Inside a vacuum chamber, a 1.6 kg muffle at up to 450 °C must be carried level on three posts. You design what lies between them.

Datum: middle of the door's seal plane; x right, y back, z up.
- Post tops, 10 mm across and tapped M5, are at z = -26, at (24, 52), (-54, 148) and (88, 140).
- The muffle's underside, 60 mm in x by 92 mm in y, is centred on (-14, 106) at z = -10. It stands on two ceramic discs, 12 mm across and 3 mm thick, and is tapped M5 above them at y = 80 and 132. It may touch nothing else.
- Heater leads rise at the left, near (-60, 106).
- A drum ring reaching down to z = -2 is drawn out above, to the right and then through the door.

The chamber's inside runs from x = -72 to 128 and back to y = 170. The part meets trimethylaluminium and water vapour, and is blasted clean now and then. Thirty a year.

Heat, precursor and blasting together point to 316L, milled from plate and electropolished. The plate is 176 x 123 mm and stays 8 mm clear of the chamber's left and rear walls.

Post tops and muffle are 16 mm apart, so the plate is 16 mm thick. The 3 mm discs sit in a recess of 64 x 96 mm, 3 mm deep. The muffle then hangs 3 mm above the recess floor, with 2 mm all round, and passes heat by contact only through the discs and their screws.

Screws to the posts are countersunk from above, so nothing stands up under the drum ring, which clears the plate by 8 mm. Screws to the muffle are countersunk from below. There 13 mm of plate remains under the recess.

A notch in the left edge, 40 mm wide and 16 mm deep, lets the heater leads up.

The model, in FreeCAD:

```python
"""Shelf. x and y run from the brief's datum; z = 0 is the plate's top, which lies at z = -10 in the brief."""

import FreeCAD as App
import Part
from FreeCAD import Vector

SHELF_X = (-64, 112)
SHELF_Y = (39, 162)
SHELF_T = 16
ROOM_X = 28
ROOM = (200, 230)
ROOM_WALL = 20
ROOM_OUT = (ROOM[0] + 2 * ROOM_WALL, ROOM[1] + 2 * ROOM_WALL)
SHELF_POSTS = [(24, 52), (-54, 148), (88, 140)]
SHELF_NOTCH = (16, 40)
DRUM_Y = 106
MUFFLE_AT = (48, 108)
MUFFLE_SCREW_OFF = 26
INSULATOR_T = 3
SHELF_RECESS = (64, 96, 5)
PZ = Vector(0, 0, 1)
NZ = Vector(0, 0, -1)
BOTH = (-1, 1)
CLEAR = {3: 3.4, 4: 4.5, 5: 5.5, 6: 6.6, 8: 9}


def oblong(width, height, radius=0, u=0, v=0):
    return [(u + i * width / 2, v + k * height / 2, radius) for i, k in ((-1, -1), (1, -1), (1, 1), (-1, 1))]


def span(us, vs, radius=0):
    return oblong(abs(us[1] - us[0]), abs(vs[1] - vs[0]), radius, sum(us) / 2, sum(vs) / 2)


def countersink(thread, points, way, depth):
    """Holes for ISO 10642 screws."""
    holes = []
    for p in points:
        holes.append(Part.makeCylinder(CLEAR[thread] / 2, depth, Vector(*p), way))
        holes.append(Part.makeCone(1.12 * thread, thread / 2, 0.62 * thread, Vector(*p), way))
    return holes


def profile(corners, z):
    """A face with a closed outline of square corners; each corner (x, y, radius) is rounded."""
    points = [Vector(x, y, z) for x, y, radius in corners]
    arcs = []
    for i, corner in enumerate(points):
        radius = corners[i][2]
        back = (points[i - 1] - corner).normalize()
        ahead = (points[(i + 1) % len(points)] - corner).normalize()
        centre = corner + (back + ahead) * radius
        middle = centre - (back + ahead).normalize() * radius
        arcs.append((corner + back * radius, middle, corner + ahead * radius))
    edges = []
    for i, arc in enumerate(arcs):
        edges.append(Part.Arc(*arc).toShape())
        edges.append(Part.LineSegment(arc[2], arcs[(i + 1) % len(arcs)][0]).toShape())
    return Part.Face(Part.Wire(edges))


def prism(ends, corners):
    """An outline extruded along Z from one end to the other."""
    return profile(corners, min(ends)).extrude(Vector(0, 0, max(ends) - min(ends)))


LEFT_FACE = ROOM_X - ROOM_OUT[0] / 2
MUFFLE_HOLES = [(LEFT_FACE + sum(MUFFLE_AT) / 2, DRUM_Y + s * MUFFLE_SCREW_OFF) for s in BOTH]

shelf = prism((-SHELF_T, 0), [*span(SHELF_X, SHELF_Y, 4), *[(SHELF_X[0] + u * SHELF_NOTCH[0], DRUM_Y + v * SHELF_NOTCH[1] / 2, 7) for u, v in ((0, 1), (1, 1), (1, -1), (0, -1))]])  # notch for the leads
shelf = shelf.cut(prism((-INSULATOR_T, 0), oblong(*SHELF_RECESS, MUFFLE_HOLES[0][0], DRUM_Y)))  # clear of the muffle
shelf = shelf.cut(countersink(5, [(*p, 0) for p in SHELF_POSTS], NZ, SHELF_T))
shelf = shelf.cut(countersink(5, [(*p, -SHELF_T) for p in MUFFLE_HOLES], PZ, SHELF_T))

result = shelf.removeSplitter()
Part.show(result)
```
